Two miniature ball bearings carry each rotor shaft of a toy drone. A nut on the shaft's end clamps their inner rings together, and something must stand between the rings.
- Shaft: ground to 1.99 mm, vertical, headed at its lower end.
- Gap between the inner rings: 5.8 mm. Each ring is 3.3 mm across on its outside.
- Housing: PA6, with seats whose shoulders are 5.7 mm apart, so that the upper outer ring keeps 0.1 mm of end room. That room must last in damp air. The housing's bore between the seats is 3.9 mm at its narrowest.
- Assembly: the shaft is pushed up through the lower bearing, this part is pushed on from above, then the upper bearing follows. Until the nut is on, much later, the shaft must not fall out.
- It turns with the shaft at up to 6,600 rpm. 400,000 a year.

The 0.1 mm of end room depends on two lengths staying in step. The housing is PA6 and swells in damp air. I mould the spacer in PA6 too, but it can't grow alike, because it is clamped between the steel shaft's head and the nut. If damp air swells the housing by 1%, its 5.7 mm grow by 0.06 mm. A nut tightened to 30 N squeezes the spacer, about 5 mm² in section and 1,000 MPa stiff when damp, by 30 × 5.8 / (5 × 1,000) = 0.035 mm. That leaves about 0.01 mm, and creep will take it.

So the end room does not last with the shoulders 5.7 mm apart, and I ask the housing's designer to put the upper one 0.2 mm lower. The shoulders are then 5.5 mm apart, and the room is 0.3 mm. Swelling and squeeze take 0.055 + 0.035 = 0.09 mm of it, which leaves 0.21 mm. Even if creep trebles the squeeze, 0.14 mm remains. The spacer keeps its 5.8 mm, which set the gap between the rings. A steel sleeve would keep its length and leave 0.04 mm of the 0.1 mm without a change to the housing, but it would cost more.

It is a plain tube, 5.8 mm long. The outside tapers for draft from 3.3 to 3.2 mm, so it bears on the inner rings only and clears the housing by at least 0.3 mm a side.

It must also hold the shaft during assembly. A full-length press fit would be hard to push on by hand, so only a 1.2 mm land in the middle grips, at 0.03 mm tight. From there the bore widens to 2.09 mm at both ends. That leads the shaft in from either end and lets two core pins meet at the land.

The part in build123d (millimetres):

```python
"""Bearing spacer."""

from build123d import *

PLAY = 0.1
SPACER_GRIP = 0.03
BEARING_BORE = 2
BEARING_W = 2.5
LOW_BEARING_Z = 45.4
COLLAR_TOP_Z = 56.2
SHAFT_D = BEARING_BORE - 0.01
SPACER_D, SPACER_LAND, SPACER_L = 3.2, 1.2, COLLAR_TOP_Z - LOW_BEARING_Z - 2 * BEARING_W  # its short land holds the shaft in until the nut is on

mouth_r, land_r, lead = (SHAFT_D + PLAY) / 2, (SHAFT_D - SPACER_GRIP) / 2, (SPACER_L - SPACER_LAND) / 2
with BuildPart() as p:
    with BuildSketch(Plane.XZ):
        Polygon((mouth_r, 0), (SPACER_D / 2 + 0.05, 0), (SPACER_D / 2 - 0.01, SPACER_L), (mouth_r, SPACER_L), (land_r, SPACER_L - lead), (land_r, lead), align=None)
    revolve(axis=Axis.Z)

result = p.part
```
